Each rotor of a cargo drone has two folding blades. This part joins them to the motor, under a separate 4 mm clamp plate.

Datum: centre of the motor's face; blades along x.

- A shaft head, 17.95 mm across and 3 mm high, stands on the face and centres the part.
- Four M3 threads in the face, on a 26 mm circle, at 45 degrees to the blades; the screws come from above the clamp plate.
- The blades swing on 6 mm shoulder screws with shoulders 20 mm long, which pass through this part and the clamp plate, 30 mm from the axis.
- Blade root: 12 mm radius round its pivot; with its spring washer it needs a gap of 10 mm.
- At 3,900 rpm each blade pulls outward with 1.45 kN; peak torque 6 N m.
- Outdoors.
- 480 a year.

The 20 mm shoulder sets the stack: 4 mm of clamp plate, 10 mm of gap, and so 6 mm for this part's arms. It is a bar with round ends, 90 x 26 mm, with a central block that rises 10 mm and holds the plate at the right distance.

The block is 30 mm long. That leaves 3 mm between its end and the blade's round root, so the blade can fold.

I mill it from 7075. The blade pulls near the middle of the gap, so hub and plate take about half each, whatever their thickness: 1,450 / 2 = 725 N at each pivot. That is 725 / (6 x 6) = 20 MPa in the hole, and 6 MPa across the 120 mm² beside it. The low pressure should keep the hole from wearing oval.

The 18 mm bore runs right through and has a lead-in at the seat. Seat and bore are cut in one set-up, so the propeller runs true. Four 3.4 mm holes pass the screws, which clamp plate and hub to the motor together.

The model, in build123d:

```python
"""Propeller hub."""

import math
from functools import cache
from build123d import *

LEAD_IN = 0.5
MOTOR_PCD = 42
MOTOR_SCREWS = [(MOTOR_PCD / 2 * math.cos(math.radians(a)), MOTOR_PCD / 2 * math.sin(math.radians(a))) for a in (45, 135, 225, 315)]
SHAFT_HEAD_D = 18
PROP_PCD = 26
PROP_SCREWS = [(x * PROP_PCD / MOTOR_PCD, y * PROP_PCD / MOTOR_PCD) for x, y in MOTOR_SCREWS]
PROP_HUB_L = 90
PROP_HUB_W = 26
PROP_HUB_T = 6
PROP_BOSS_L = 30
BLADE_PIVOT = 30
BLADE_GAP = 10
BLADE_PIN_D = 6
CLEAR = {3: 3.4, 4: 4.5, 5: 5.5, 6: 6.6, 8: 8.5, 10: 10.5, 12: 12.5}
DOWN = (Align.CENTER, Align.CENTER, Align.MAX)
MIDDLE = ((0, 0),)


def pair(x, y=0):
    return [(x, y), (-x, y)]


def level(z):
    return Plane.XY.offset(z)


def underside(z):
    return Plane((0, 0, z), x_dir=(1, 0, 0), z_dir=(0, 0, -1))


def holes(d, depth, on, spots=MIDDLE):
    """Holes that go into the face on."""
    with Locations(on), Locations(*spots):
        Cylinder(d / 2, depth, align=DOWN, mode=Mode.SUBTRACT)


def seat(d, depth, on):
    """A bore with its lead-in."""
    holes(d, depth, on)
    with Locations(on):
        Cone(d / 2, d / 2 + LEAD_IN, LEAD_IN, align=DOWN, mode=Mode.SUBTRACT)


def block(x0, x1, y0, y1, z0, z1, mode=Mode.ADD):
    with Locations(((x0 + x1) / 2, (y0 + y1) / 2, (z0 + z1) / 2)):
        Box(abs(x1 - x0), abs(y1 - y0), abs(z1 - z0), mode=mode)


@cache
def make_propeller_hub():
    with BuildPart() as part:
        with BuildSketch():
            SlotOverall(PROP_HUB_L, PROP_HUB_W)
        extrude(amount=PROP_HUB_T)
        block(-PROP_BOSS_L / 2, PROP_BOSS_L / 2, -PROP_HUB_W / 2, PROP_HUB_W / 2, PROP_HUB_T, PROP_HUB_T + BLADE_GAP)
        top = level(PROP_HUB_T + BLADE_GAP)
        seat(SHAFT_HEAD_D, PROP_HUB_T + BLADE_GAP, underside(0))
        holes(CLEAR[3], PROP_HUB_T + BLADE_GAP, top, PROP_SCREWS)
        holes(BLADE_PIN_D, PROP_HUB_T, level(PROP_HUB_T), pair(BLADE_PIVOT))
    return part.part


result = make_propeller_hub()
```
